A robot head of about 145 kg hangs from a flat 8 mm stainless plate in the roof of a food cell. The plate is held only along its two sides, 700 mm apart, so its middle needs support near the rear suspension point.

Take the axis of the cross tube as datum. The tube is 70 mm in diameter and passes level under the plate, whose underside is 79 mm above the axis. The plate ends 40 mm behind the axis. The load comes down a 30 mm round rod, fixed to the plate 100 mm ahead of the axis. Keep clear of that rod.

Design the piece that passes this load to the tube. Allow 800 N downward, which covers a third of the head's weight and the kick of its drives. It is washed nightly. We need 40 a year.

The load sits 100 mm ahead of the tube, so the piece works as a short bracket over a saddle. One upright plate does this: 8 mm stainless 304, laser-cut, with no bends, and welded to both neighbours.

The lower edge is a 35 mm radius that fits the tube. It stops 16 mm above the axis, so the rib drops on from above and still has long seams on both flanks.

The top edge is 110 mm long, from the plate's rear end to 70 mm ahead of the axis. That leaves 15 mm to the rod for welding and washing. The nose is 20 mm deep and slopes down to the saddle, because the bending grows toward the tube.

Over the tube's crown 44 mm of plate remains. 800 N x 100 mm on 8 x 44² / 6 = 2,580 mm³ gives 31 MPa, even if the roof plate above the rib helps with nothing.

The nose is worked harder: 800 N x 30 mm on 8 x 20² / 6 = 533 mm³ gives 45 MPa. From the rod to the nose the roof plate carries the load alone. A strip of it only as wide as the rod, 30 x 8² / 6 = 320 mm³, sees 75 MPa there. 304 yields at about 200 MPa, so all three sections hold.

CAD program (CadQuery, mm):

```python
"""Bridge rib."""

import cadquery as cq

TUBE_D = 70
TUBE_Z = 2398
BRIDGE_TUBE_Y = 470
BRIDGE_T = 8
BRIDGE_TOP = 2485
RIB_HALF, RIB_LOW = 40, 16
HANGER_D = 30
HANGER_R = 370

nose, top = HANGER_R + HANGER_D - BRIDGE_TUBE_Y, BRIDGE_TOP - BRIDGE_T - TUBE_Z

tube = cq.Workplane("YZ").circle(TUBE_D / 2).extrude(BRIDGE_T, both=True)

result = (
    cq.Workplane("YZ")
    .polyline([(nose, top), (nose, top - 20), (-RIB_HALF, RIB_LOW), (RIB_HALF, RIB_LOW), (RIB_HALF, top)])
    .close()
    .extrude(BRIDGE_T / 2, both=True)
    .cut(tube)
)
```
